- Carries and turns one drive wheel of a driverless cart.
- Datum: the outer face of the outer bearing; + points to the wheel.
- Two 6005 bearings (25 x 47 x 12 mm) at -12 to 0 and -39 to -27, their inner rings 15 mm apart on a loose spacer.
- A gearbox's hollow output, bore 20 mm with a 6 mm keyway, from -152 to -39. Its end face presses on the inner bearing's ring.
- A wheel hub, bore 25 mm with an 8 mm keyway, from 13 to 54.
- At each end a washer and an M10 screw clamp the row of parts together.
- Loads: 1,030 N up and 620 N fore and aft at the wheel's middle, 38 mm from the datum; torque 43 N m, peaks of 100.
- 100 a year; indoor dust.

One stepped shaft, 204 mm long, takes everything in the order it is slid on. A 31 mm collar from 0 to 13 bears on the outer bearing's inner ring only, and sets the hub's place.

The wheel's resultant is √(1,030² + 620²) = 1,200 N, 44 mm from that bearing's middle. That bends the 25 mm journal by 53 N m, or 35 MPa. The 20 mm end at 100 N m sees about 110 MPa, counted on the 16.5 mm left by the key seat. C45 takes both unhardened.

Lengths make the clamping work. The step from 20 to 25 mm lies 0.5 mm inside the inner bearing, so the gearbox output presses on the ring and not on the shoulder. Each end stops 1 mm short of its neighbour's face, so the washers clamp the parts and not the shaft.

The axle is turned on a centre and tapped M10, 20 mm deep, at both ends. The two key seats are milled, and it is blackened, which adds almost nothing to the fits.

CAD program (build123d, mm):

```python
"""Wheel axle. Along z from the collar's inner face."""

from math import radians, tan
from build123d import *

WHEEL_W = 50
WHEEL_X = 370
HUB_RECESS = 9
ARM_X = (290, 335)
BEARING = (25, 47, 12)  # 6005
JOURNAL = BEARING[0] + 0.01
PILOT_H = 3
SHOULDER_T = 3
COLLAR_X = ARM_X[1] - SHOULDER_T
GEAR_END = 180
GEAR_BORE = 20
WHEEL_KEY, GEAR_KEY = (8, 7, 28, 4, 33), (6, 6, 50, 3.5, -102)  # DIN 6885: wide, high, long, deep, place
CUT = Mode.SUBTRACT


def turned(profile, mode=Mode.ADD):
    """A half section of (radius, z) or (radius, z, fillet), revolved about z."""
    with BuildSketch(Plane.XZ) as section:
        Polygon(*(c[:2] for c in profile), align=None)
        for c in profile:
            if len(c) > 2:
                fillet(section.vertices().sort_by_distance(c[:2])[0], c[2])
    revolve(section.sketch, Axis.Z, mode=mode)


def tap_hole(z, way, d, pitch, thread):
    """A blind tapped hole on the z axis, with the tap drill's run-on and point."""
    core, deep = (d - pitch) / 2, thread + 3 * pitch
    turned([(r, z + way * h) for r, h in ((0, 0), (d / 2, 0), (d / 2, thread), (core, thread), (core, deep), (0, deep + core * tan(radians(20))))], CUT)


COLLAR_D = 31  # bears on the inner ring only
AXLE_ENDS = (GEAR_END + 1 - COLLAR_X, WHEEL_X + WHEEL_W / 2 - HUB_RECESS - 1 - COLLAR_X)
AXLE_STEP, AXLE_COLLAR = ARM_X[0] + PILOT_H + 0.5 - COLLAR_X, WHEEL_X - WHEEL_W / 2 - COLLAR_X
AXLE = [(9, AXLE_ENDS[0]), (9.98, AXLE_ENDS[0] + 1), (9.98, AXLE_STEP), (12, AXLE_STEP), (JOURNAL / 2, AXLE_STEP + 1), (JOURNAL / 2, 0), (COLLAR_D / 2, 0),
        (COLLAR_D / 2, AXLE_COLLAR), (12.48, AXLE_COLLAR), (12.48, AXLE_ENDS[1] - 1), (11.5, AXLE_ENDS[1])]
AXLE_THREAD = 20
KEY_SEATS = ((WHEEL_KEY, BEARING[0] / 2), (GEAR_KEY, GEAR_BORE / 2))

with BuildPart() as axle:
    turned([(0, AXLE_ENDS[0]), *AXLE, (0, AXLE_ENDS[1])])
    tap_hole(AXLE_ENDS[0], 1, 10, 1.5, AXLE_THREAD)
    tap_hole(AXLE_ENDS[1], -1, 10, 1.5, AXLE_THREAD)
    for (wide, _, long, deep, at), r in KEY_SEATS:
        with BuildSketch(Plane.YZ.offset(r - deep)):
            with Locations((0, at)):
                SlotOverall(long, wide, rotation=90)
        extrude(amount=deep + 1, mode=CUT)

result = axle.part
```
